People will step on the hatch of our greenhouse robot. It is a 2 mm aluminium sheet, 396 mm wide, whose side edges rest on two frame tubes with a clear gap of 360 mm between them. Stiffeners run across that gap under the sheet, 100 mm apart. Please design one.

The load is 800 N at mid-span, all on one stiffener. The hatch lifts straight out by hand, so nothing may catch on the tubes. Air fittings stand 34 mm below the sheet's underside. It is humid down there, with drips. The hatch takes four, which makes 160 a year.

With 800 N in the middle of a 360 mm span, the bending moment is 72 N m. A stock aluminium angle, 30 × 30 × 3 in 6063-T6, has 681 mm³ on its own, so the stress is 106 MPa and the sag about 0.8 mm. The sheet above it helps and isn't counted.

One leg lies flat on the sheet for welding; the other stands down 30 mm, 4 short of the air fittings. The highest pull is at the free edge of the standing leg, the furthest point from the weld and its softened metal. Sawn to 356 mm, the angle leaves 2 mm at each tube, so the hatch lifts out freely. The saw cut is the only work on it, and it is coated together with the hatch.

The model, in CadQuery:

```python
"""Hatch rib, drawn upside down: the sheet's underside is z = 0, and the standing leg points up. Its corner lies on the x axis."""

import cadquery as cq

RIB = 30
RIB_T = 3
RIB_L = 356

result = (
    cq.Workplane("YZ")
    .polyline([(0, 0), (RIB, 0), (RIB, RIB_T), (RIB_T, RIB_T), (RIB_T, RIB), (0, RIB)])
    .close()
    .extrude(RIB_L / 2, both=True)
)
```
